On the swivel of a microplate handler turns a table that carries a sliding shovel. From the swivel axis, with the shovel's way out as forward, a wheel below has four 3.4 mm holes on 14 x 17 mm and a central bore for four 2 mm leads that must come up beside the rail, through a push-in bush for an 8 mm hole; on top are a 9 mm wide rail (M3 at ±40 and ±80 mm), a toothed rack 32.5 mm left (M3 threads at ±65 mm), two plate guides 8 mm wide, 47 mm to either side (M3, 30 mm behind and 62 mm ahead), two sensors 26 mm right (66 mm behind, 36 mm ahead) and a lead post 45 mm right, 62 mm behind. A 5 mm post under the shovel, 18 mm right, reaches 2 mm below the table's top and must be stopped 79 mm either way; the carriage passes 1.95 mm above the top, a platter's rim comes within 94 mm of the axis, and the load tips with 0.86 N m; 100 a year.

Rail, rack and guides need one flat face in common, so the table is milled from aluminium 6061-T6, 6 mm thick, and anodised.

Its outline is a circle of 91 mm radius, which turns 3 mm clear of the platter, cut to 102 mm wide to carry both guides.

The shovel's post runs in a groove in the top, 163 x 6 mm and 2.5 mm deep. The groove's ends are the stops: 163 - 5 = 158 mm of travel. The four screws through the wheel are countersunk, because the carriage passes 1.95 mm above them.

The rail covers the axis, so the leads cannot come straight up. A groove in the underside, 8.5 mm wide and 2.5 mm deep, takes them 28 mm sideways to an 8 mm hole. Where the two grooves cross, 1 mm of metal remains.

With the shovel out, the table bends at the carriage by about 860 x 77.5² / (2 x 69,000 x 1,836) = 0.02 mm.

CAD program (OpenSCAD, mm):

```openscad
// Table.

$fn = 96;
eps = 0.01;

CLEAR_3 = 3.4;

function grid(dx, dy, about = [0, 0]) =
    [for (i = [-1, 1], j = [-1, 1]) [about[0] + i * dx / 2, about[1] + j * dy / 2]];

STACKER_R = 200;
STACKER_BACK = -80;
PLATE_X = STACKER_BACK + 64;
SWIVEL_R = 355;
WHEEL_SCREWS = grid(14, 17);
TABLE_R = 91;
TABLE_W = 102;
TABLE_T = 6;
TABLE_GROOVE = 2.5;
SLIDE_SCREWS = [for (x = [-80, -40, 40, 80]) [x, 0]];
STROKE = 155;
OVERRUN = 1.5;
STOP_Y = -18;
STOP_POST = [5, 12];
CARRIED_X = SWIVEL_R - STACKER_R - PLATE_X - STROKE;
RACK_SCREWS = [for (x = [-65, 65]) [x, 32.5]];
FENCE = [116, 8, 20];
FENCE_GAP = 86.1;
FENCE_PITCH = 92;
FENCE_Y = (FENCE_GAP + FENCE[1]) / 2;
TABLE_SENSORS = [[-66, -26], [36, -26]];
LEAD_HOLE = [0, -28];
LEAD_GROOVE = 8.5;
LEAD_BUSH = [[8, TABLE_T - TABLE_GROOVE], [10, 1]];
LEAD_POST = [-62, -45];

module holes(places, d) {
    for (p = places)
        translate([p[0], p[1], -eps])
            cylinder(d = d, h = TABLE_T + 2 * eps);
}

module countersunk(places, d, clear) {
    r = 1.12 * d;
    holes(places, clear);
    for (p = places)
        translate([p[0], p[1], TABLE_T - r])
            cylinder(r1 = 0, r2 = r + eps, h = r + eps);
}

// a slot of width d between the centres a and b
module slot(a, b, d) {
    hull()
        for (p = [a, b])
            translate(p) circle(d = d);
}

module table() {
    stop_x = (STROKE + 2 * OVERRUN + STOP_POST[0] - (STOP_POST[0] + 1)) / 2;
    threads = concat(SLIDE_SCREWS, TABLE_SENSORS,
                     grid(FENCE_PITCH, 2 * FENCE_Y, [CARRIED_X, 0]), [LEAD_POST]);

    difference() {
        linear_extrude(TABLE_T)
            intersection() {
                circle(TABLE_R, $fn = 360);
                square([2 * TABLE_R + 2, TABLE_W], center = true);
            }

        // its ends stop the shovel
        translate([0, 0, TABLE_T - TABLE_GROOVE])
            linear_extrude(TABLE_GROOVE + eps)
                slot([-stop_x, STOP_Y], [stop_x, STOP_Y], STOP_POST[0] + 1);

        // it takes the leads from the shaft out beside the rail
        translate([0, 0, -eps])
            linear_extrude(TABLE_GROOVE + eps)
                slot([0, 0], LEAD_HOLE, LEAD_GROOVE);

        countersunk(WHEEL_SCREWS, 3, CLEAR_3);
        holes([LEAD_HOLE], LEAD_BUSH[0][0]);
        holes(threads, 3);
        holes(RACK_SCREWS, CLEAR_3);
    }
}

table();
```
